Needed: 4,000 tongues a year, each linking a chair's armrest to the wooden post that supports it. The tongue stands on a 3 mm steel plate under the arm and is welded into a slot there, 24.3 × 4.3 mm. Its pivot is an 8 mm pin, 24 mm from the plate's face. The post's end has a 5 mm slit in which the tongue swings through about 80 degrees, so it must not bind there after coating.

The pin loads it with up to 1,040 N towards the plate and up to 400 N sideways. The chair is used outdoors.

The slit allows 5 mm, so 4 mm S235 leaves half a millimetre on each side for coating and play. The flat shape is laser cut in one pass, eye included.

Sideways load decides the foot. At 24 mm height, 400 N gives 9.6 N m; a root 42 mm long keeps the bending stress there at 86 MPa. Where only the 24 mm tab enters the plate it is 150 MPa, still below the steel's yield of 235. From the root the sides run straight to a 12 mm radius around the eye, which leaves 7.7 mm of steel around the 8.6 mm hole. The pin's bearing pressure is 1,040 / (8 × 4) = 33 MPa.

Below the root a tab, 24 mm long and 2 mm high, drops into the plate's slot. Its shoulders rest on the plate, so the load towards the plate passes through contact and the weld only has to hold the tongue upright. The tab stops 1 mm short of the plate's back, which leaves room for the weld.

CAD program (FreeCAD, mm):

```python
"""Hinge tongue."""

import FreeCAD as App
import Part
from FreeCAD import Vector
from math import acos, atan2, cos, degrees, hypot, radians, sin, sqrt


def polar(point, length, angle):
    return point[0] + length * cos(radians(angle)), point[1] + length * sin(radians(angle))


def bearing(a, b):
    return degrees(atan2(b[1] - a[1], b[0] - a[0]))


def apex(a, from_a, b, from_b):
    """The point at these distances from a and b, left of the line from a to b."""
    base = hypot(b[0] - a[0], b[1] - a[1])
    return polar(a, from_a, bearing(a, b) + degrees(acos((base**2 + from_a**2 - from_b**2) / (2 * base * from_a))))


PLATE_T = 3
TONGUE_H, TONGUE_T, TONGUE_R, TONGUE_ROOT, EYE_D = 27, 4, 12, 42, 8.6
TAB_W = 24
TAB_H = 2
TONGUE_EYE = (0, TONGUE_H - PLATE_T)


def tongue_outline():
    """Its shoulders lie on y = 0."""
    root = (TONGUE_ROOT / 2, 0)
    x, y = apex(TONGUE_EYE, TONGUE_R, root, sqrt(root[0] ** 2 + TONGUE_EYE[1] ** 2 - TONGUE_R**2))
    sides = Part.makePolygon([
        Vector(-x, y, 0),
        Vector(-root[0], 0, 0),
        Vector(-TAB_W / 2, 0, 0),
        Vector(-TAB_W / 2, -TAB_H, 0),
        Vector(TAB_W / 2, -TAB_H, 0),
        Vector(TAB_W / 2, 0, 0),
        Vector(*root, 0),
        Vector(x, y, 0),
    ])
    arc = Part.Arc(Vector(x, y, 0), Vector(0, TONGUE_EYE[1] + TONGUE_R, 0), Vector(-x, y, 0))
    return Part.Wire(sides.Edges + [arc.toShape()])


tongue = Part.Face(tongue_outline()).extrude(Vector(0, 0, TONGUE_T))
eye = Part.makeCylinder(EYE_D / 2, TONGUE_T, Vector(*TONGUE_EYE, 0))
result = tongue.cut(eye)
Part.show(result)
```
